Each side brush of a robot vacuum has three flexible arms that sweep dust inward; at six a robot, 360,000 are made yearly. An arm holds a nylon tuft, 3.4 × 1.6 mm and 58 mm long, with its tips 78 mm from the brush's axis. The hub takes it from above in a pocket that, by radius from that axis, is 8.1 mm wide from 8.65 to 10.75 mm, then about 5.7 mm wide out to the rim at 14. A lid lies 1.7 mm above the arm's mid-plane, and a ledge 5.4 mm wide lies 0.6 mm below it from radius 5.3 to 8.65. The mid-plane is 5 mm above the floor at radius 8.5 and slopes down outward by 3.4°. The motor gives 0.05 N·m, or 0.2 when jammed against a chair leg, and the arm must yield and spring back.

An arm that catches on furniture should bend, not break, so it is a thermoplastic elastomer, injection moulded straight over the tuft. That saves a separate joint.

- A hammer head, 8.4 mm wide and 2.4 mm long, fills the wide part of the pocket. It is 0.15 mm larger on each side than its seat, so it sits without rattle and can't be pulled out.
- A heel, 5.2 mm wide, reaches inward to a radius of 5.4 mm and rests on the ledge. With the lid above, it stops the arm from tipping.
- The arm is 3.4 mm thick and tapers from 6 to 5.4 mm in width.
- It ends at a radius of 30 mm. The tuft begins at 20, so 10 mm of it are gripped and 48 mm stay free to sweep. The arm's end clears the floor by 2 mm.
- If one tip takes the whole jam, 0.2/0.078 = 2.6 N bends the arm at the rim with 164 N·mm, about 8 MPa. It folds aside; its life in such jams is to be tested.

The model, in CadQuery:

```python
"""Brush arm, drawn level: the brush's axis is at x = 0, the arm's mid-plane at z = 0."""

import cadquery as cq

DRAFT = 0.7
BRUSH_ROOT = 8.5
BRUSH_SLEEVE = 30
BRUSH_ARM_W = 6
BRUSH_ARM_T = 3.4
BRUSH_Z = 5
BRUSH_HEEL = 5.4
BRUSH_FLOOR = 4.4


def brush_root():
    """The hammer head by which an arm sits in the hub."""
    w = BRUSH_ARM_W / 2
    shoulder = BRUSH_ROOT + 2.4
    overlap = 1.2  # the shank runs on into the head
    root_w = w + 0.3 * overlap / (BRUSH_SLEEVE - shoulder)
    head = (
        cq.Workplane("XY")
        .moveTo((BRUSH_ROOT + shoulder) / 2, 0)
        .rect(shoulder - BRUSH_ROOT, 2 * (w + 1.2))
        .extrude(BRUSH_ARM_T / 2, taper=DRAFT)
    )
    shank = (
        cq.Workplane("XY")
        .polyline([
            (shoulder - overlap, -root_w),
            (BRUSH_SLEEVE, -(w - 0.3)),
            (BRUSH_SLEEVE, w - 0.3),
            (shoulder - overlap, root_w),
        ])
        .close()
        .extrude(BRUSH_ARM_T / 2, taper=DRAFT)
    )
    return head.union(shank)


def brush_heel():
    z0 = BRUSH_FLOOR - BRUSH_Z
    return (
        cq.Workplane("XY", origin=(BRUSH_HEEL, 0, z0))
        .box(BRUSH_ROOT + 0.5 - BRUSH_HEEL, 5.2, BRUSH_ARM_T / 2 - 0.2 - z0, centered=(False, True, False))
    )


def make_brush_tuft():
    """The tuft's shaft, as far as it sits in the arm."""
    start, w = BRUSH_SLEEVE - 10, 1.7
    return (
        cq.Workplane("XY", origin=(start, 0, 0))
        .box(BRUSH_SLEEVE + 2 - start, 2 * w, 1.6, centered=(False, True, True))
    )


half = brush_root()
arm = (
    half.union(half.mirror("XY"))  # above and below the mid-plane
    .union(brush_heel())
    .cut(make_brush_tuft())
)

result = arm
```
